This section of a survey drone's fuselage holds the camera and takes the pull of the launch bungee. x is measured forward from the propeller, z from the ground.

Neighbours:
- Centre section at x = 574: 158 mm wide, z 101 to 224, with a spigot 11 mm long, 2.3 mm under the skin. Four M2.5 inserts in the spigot, at x = 580, take this piece's screws.
- Forebody at x = 694: 132 mm wide, z 103 to 208. Four M2.5 screws at x = 700 hold it on this piece's spigot. Under its crown, from x = 701 on and within 24 mm of the middle, hang the positioning unit's pocket and the screw bosses beside it.
- Top hatch: everything above z = 169, from x = 574 to 687.
- Camera tray on four M3 points at x = 617 and 669, y = ±31, z = 126; floor end on two more at x = 598, y = ±28.
- Loose window, 34 x 1.5 mm, underside at z = 108, under a 28 mm lens at x = 643.
- Launch hook, a 1.5 mm plate 22 mm long at x = 678, its 28 mm head resting at z = 107.5. It pulls 120 N forward at z = 98.
- Arming socket, 16 x 8 x 16 mm, in the left side at x = 646, z = 145.

Yearly need: 60.

Six posts, a window seat, a socket and a hook all have to stand in one curved shell. Sintered PA12 gives them in one piece without a tool, which suits 60 a year. It stands on its rear edge in the powder.

The skin is 0.8 mm and thickens only where something is fixed. The hook's 120 N acts 9 mm under its head, so it also tilts the hook with 1.1 N m. A keel 6 mm thick holds the plate. It runs from the window's boss to the ring at the front joint, and a 1.2 mm frame between the two front posts crosses it.

The window drops into a round seat with 0.3 mm of play all round, over a 28 mm hole as wide as the lens.

The rear rim slides over the centre section's spigot. The front has its own spigot, 11 mm long. The hatch lies on a sunk ledge, with four of its screws in this piece.

The model, in CadQuery:

```python
"""Camera bay."""

import math
import cadquery as cq

HULL = [  # x, half width, keel, widest line, crown, fullness above and below (2 is an ellipse)
    (44, 34, 72, 106, 140, 2, 2),
    (62, 38, 72, 110, 149, 2, 2),
    (86, 49, 74, 122, 166, 2.4, 1.9),
    (115, 69, 76, 140, 183, 3, 1.8),
    (150, 82, 79, 152, 193, 3.4, 1.8),
    (200, 87, 82, 158, 203, 3.5, 1.8),
    (282, 89, 87, 160, 217, 3.3, 1.8),
    (400, 89, 93, 161, 229, 2.7, 1.8),
    (490, 86, 98, 161, 230, 2.4, 1.8),
    (574, 79, 101, 159, 224, 2.3, 1.8),
    (694, 66, 103, 154, 208, 2.2, 1.9),
    (780, 54, 103, 148, 194, 2.1, 2),
    (858, 41, 103, 141, 179, 2, 2),
    (930, 26, 105, 131, 157, 2, 2),
    (970, 14, 110, 124, 138, 2, 2),
    (1000, 4, 115, 119, 123, 2, 2),
]
BAY_SEAM = 574
FORE_SEAM = 694
SKIN = 0.8
RIM, LIP, LAP, FIT = 2, 1, 11, 0.3  # rim of a mouth, spigot's wall, its length and its play
SPIGOT, BORE = RIM + FIT, RIM + FIT + LIP  # depths under the skin
LEAD_IN = 0.6  # chamfer in the rear mouth
SCREW_BACK, SINK = 6, 0.1  # a seam's screws from its edge; their heads under the skin
INSERT_TOP = RIM + SINK  # inserts stand proud of the spigots, so that a screw clamps its rim on brass
GLUE = 0.2
HATCH_X, HATCH_Z = 687, 169
LEDGE = 10
ARMING_X, ARMING_ANGLE = 646, -12  # the plug stands out of the left side, far from the propeller
HOOK_X, HOOK, HOOK_HEAD, HOOK_Z = 678, (22, 15.5, 1.5), (28, 3), 107.5  # for the bungee; it pulls through the balance point at 12 degrees nose up
FLOOR_Z = 126
FLOOR_SCREWS = [(x, s * y) for x, y in ((178, 24), (598, 28)) for s in (1, -1)]
CAMERA_X = 643
TRAY_SCREWS = [(CAMERA_X + x * 26, y * 31) for x in (-1, 1) for y in (1, -1)]
WINDOW = (34, 1.5)
WINDOW_Z = 108
XT60 = (16, 8)
SOCKET_LENGTH = 16
LOW, HIGH = 50, 290  # heights that lie clear below and above the fuselage


def polar(r, angle):
    return r * math.cos(math.radians(angle)), r * math.sin(math.radians(angle))


def mix(a, b, share):
    return a + (b - a) * share


def group(shapes):
    return cq.Workplane("XY").add(list(shapes))


def block(x0, x1, y0, y1, z0, z1):
    return cq.Solid.makeBox(x1 - x0, y1 - y0, z1 - z0, cq.Vector(x0, y0, z0))


def rod(d, start, end):
    way = cq.Vector(end) - cq.Vector(start)
    return cq.Solid.makeCylinder(d / 2, way.Length, cq.Vector(start), way)


def flip(v):
    return cq.Vector(v.x, -v.y, v.z)


def mirrored(place):
    """The place of the right-hand copy of a piece that is symmetric across its own y axis."""
    return cq.Plane(flip(place.origin), flip(place.xDir), flip(place.zDir))


def both(places):
    return [*places, *(mirrored(p) for p in places)]


def hull_slope(k):
    a, b, c = HULL[max(k - 1, 0)], HULL[k], HULL[min(k + 1, len(HULL) - 1)]
    if a is b or b is c:
        return [(v - u) / (c[0] - a[0]) for u, v in zip(a, c)]
    h, g = b[0] - a[0], c[0] - b[0]
    return [((v - u) / h * g + (w - v) / g * h) / (h + g) for u, v, w in zip(a, b, c)]


def hull_row(x):
    """The row at x, on smooth curves through the listed ones."""
    k = min(max(sum(r[0] <= x for r in HULL) - 1, 0), len(HULL) - 2)
    h = HULL[k + 1][0] - HULL[k][0]
    t = (x - HULL[k][0]) / h
    return [(1 + 2 * t) * (1 - t) ** 2 * a + t * (1 - t) ** 2 * h * p + t * t * (3 - 2 * t) * b + t * t * (t - 1) * h * q
            for a, b, p, q in zip(HULL[k], HULL[k + 1], hull_slope(k), hull_slope(k + 1))]


def skin_point(x, angle):
    """Angles run from the left side (0) over the crown (90) to the right side (180)."""
    _, half, keel, mid, crown, above, below = hull_row(x)
    c, s = polar(1, angle)
    n, high = (above, crown - mid) if s > 0 else (below, mid - keel)
    r = (abs(c) ** n + abs(s) ** n) ** (-1 / n)
    return cq.Vector(x, half * r * c, mid + high * r * s)


def skin_normal(x, angle):
    return (skin_point(x, angle + 1) - skin_point(x, angle - 1)).cross(skin_point(x + 1, angle) - skin_point(x - 1, angle)).normalized()


def hull_point(x, angle, depth):
    n = skin_normal(x, angle)
    return skin_point(x, angle) - cq.Vector(0, n.y, n.z) * (depth / (n.y ** 2 + n.z ** 2))


def hull_wire(x, depth):
    left = [hull_point(x, 90 - 10 * k, depth) for k in range(19)]
    right = [flip(p) for p in reversed(left)]
    top = cq.Vector(0, (left[1] - left[0]).Length, 0)
    keel = cq.Vector(0, -(left[-1] - left[-2]).Length, 0)
    return cq.Wire.assembleEdges([
        cq.Edge.makeSpline(points, tangents=ways, parameters=[float(k) for k in range(19)], scale=False)
        for points, ways in ((left, [top, keel]), (right, [keel, top]))
    ])


def hull(x0, x1, depth=0):
    """The body that lies `depth` under the skin, between two stations."""
    x0, x1 = sorted((x0, x1))
    steps = max(round((x1 - x0) / (12 if x0 < 200 or x1 > 900 else 30)), 2)
    return cq.Solid.makeLoft([hull_wire(mix(x0, x1, k / steps), depth) for k in range(steps + 1)])


def seat(x, angle):
    """A place on the skin, with z pointing out of it."""
    n = skin_normal(x, angle)
    return cq.Plane(skin_point(x, angle), cq.Vector(1, 0, 0) - n * n.x, n)


def angle_where(test, low, high):
    for _ in range(30):
        middle = (low + high) / 2
        low, high = (low, middle) if test(middle) else (middle, high)
    return low


def seat_beside(x, z):
    return seat(x, angle_where(lambda a: skin_point(x, a).z > z, -90, 90))


FORE_SEATS = both([seat(FORE_SEAM + SCREW_BACK, a) for a in (18, -50)])
BAY_SEATS = both([seat(BAY_SEAM + SCREW_BACK, a) for a in (-14, -60)])
HATCH_SEATS = both([seat_beside(x, HATCH_Z + 5) for x in (628, HATCH_X - SCREW_BACK)])
ARMING_SOCKET = seat(ARMING_X, ARMING_ANGLE)
INSERTS = {2: 3, 2.5: 4, 3: 4, 4: 6}  # thread and length of the heat-set inserts
HEADS = {2: 4.5, 2.5: 5.6, 3: 6.7, 4: 9}  # ISO 10642
CLEARANCES = {2: 2.4, 2.5: 2.9, 3: 3.4, 4: 4.5}  # ISO 273, medium


def pegs(seats, r, top, length):
    """Cylinders that reach `length` inwards from the height `top` over each place."""
    return group(cq.Solid.makeCylinder(r, length, s.origin + s.zDir * top, s.zDir * -1) for s in seats)


def countersinks(seats, d, depth=2.4):
    hole, head = CLEARANCES[d] / 2, HEADS[d] / 2
    screw = (
        cq.Workplane("XZ")
        .polyline([(0, -depth), (hole, -depth), (hole, hole - head), (head, 0), (head, depth), (0, depth)])
        .close()
        .revolve(360, (0, 0, 0), (0, 1, 0))
        .val()
    )
    return group(screw.moved(cq.Location(s) * cq.Location(cq.Vector(0, 0, -SINK))) for s in seats)


def insert_holes(part, seats, d, depth=0, through=3):
    """Seats for inserts whose tops lie `depth` under the places, with room for the screws' tips."""
    return (
        part
        .cut(pegs(seats, (d + 1) / 2, 0.5 - depth, INSERTS[d] + 0.5))
        .cut(pegs(seats, d / 2 + 0.1, 0.5 - depth, INSERTS[d] + 0.5 + through))
    )


def seam_bosses(part, seats):
    part = part.union(pegs(seats, 3.6, -SPIGOT - 0.6, 4.4))
    return insert_holes(part, seats, 2.5, INSERT_TOP)


def spigot(seam, way):
    return hull(seam - 3 * way, seam + LAP * way, SPIGOT)


def mouth(seam, way):
    return hull(seam - way, seam + (LAP + 2) * way, RIM)


def mouth_lead_in(seam, way):
    return cq.Solid.makeLoft([hull_wire(seam - 0.1 * way, RIM - LEAD_IN), hull_wire(seam + 1.2 * way, RIM + 0.1)], True)


def posts(places):
    return [rod(7.5, (x, y, LOW), (x, y, FLOOR_Z)) for x, y in places]


def plug_pocket(place, size):
    return cq.Workplane(place).box(size[0] + GLUE, size[1] + GLUE, 2 * size[2] + 1)


def hatch_prism(inset):
    return block(BAY_SEAM - 5, HATCH_X - inset, -100, 100, HATCH_Z + inset, HIGH)


x, y = TRAY_SCREWS[2]  # the launch hook's keel runs from the window's boss, through a frame between two posts, to the seam's ring
inside = (
    cq.Workplane(obj=hull(BAY_SEAM + LAP + 1, FORE_SEAM - 2, SKIN))
    .cut(block(BAY_SEAM, FORE_SEAM, -100, 100, HATCH_Z - 2, HIGH))  # stock for the hatch's ledge
    .union(group([hull(BAY_SEAM + LAP, FORE_SEAM + LAP + 1, BORE), mouth(BAY_SEAM, 1)]))
    .cut(group(posts(FLOOR_SCREWS[2:] + TRAY_SCREWS)))
    .cut(rod(WINDOW[0] + 3, (CAMERA_X, 0, LOW), (CAMERA_X, 0, WINDOW_Z + 4)))
    .cut(group([
        block(CAMERA_X + WINDOW[0] / 2, FORE_SEAM + 1, -3, 3, LOW, HOOK_Z),
        block(x - 0.6, x + 0.6, -y, y, LOW, HOOK_Z + 8),
    ]))
    .cut(cq.Workplane(ARMING_SOCKET).box(XT60[0] + 3, XT60[1] + 3, 24))
)

window = cq.Workplane("XY", origin=(CAMERA_X, 0, WINDOW_Z))
hook = cq.Workplane("XY", origin=(HOOK_X, 0, HOOK_Z))

bay = (
    cq.Workplane(obj=hull(BAY_SEAM, FORE_SEAM))
    .union(cq.Workplane(obj=spigot(FORE_SEAM, 1)))
    .cut(inside)
    .cut(cq.Workplane(obj=hatch_prism(0)).cut(hull(BAY_SEAM - 2, FORE_SEAM, SPIGOT)))
    .cut(hatch_prism(LEDGE))
    .cut(block(FORE_SEAM, FORE_SEAM + LAP + 1, -27, 27, HATCH_Z + LEDGE, HIGH))  # clears the positioning unit's pocket
    .cut(window.circle(WINDOW[0] / 2 + FIT).extrude(5))
    .cut(window.circle(WINDOW[0] / 2 - 3).extrude(-15))
    .cut(hook.rect(HOOK[0] + 2 * GLUE, HOOK[2] + 2 * GLUE).extrude(-10))
    .cut(hook.rect(HOOK_HEAD[0] + 2 * GLUE, HOOK[2] + 2 * GLUE).extrude(9))
    .cut(plug_pocket(ARMING_SOCKET, (*XT60, SOCKET_LENGTH)))
)
bay = insert_holes(bay, [cq.Plane((x, y, FLOOR_Z)) for x, y in FLOOR_SCREWS[2:] + TRAY_SCREWS], 3)
bay = bay.cut(mouth_lead_in(BAY_SEAM, 1)).cut(countersinks(BAY_SEATS, 2.5))
bay = seam_bosses(bay, FORE_SEATS + HATCH_SEATS)

result = bay
```
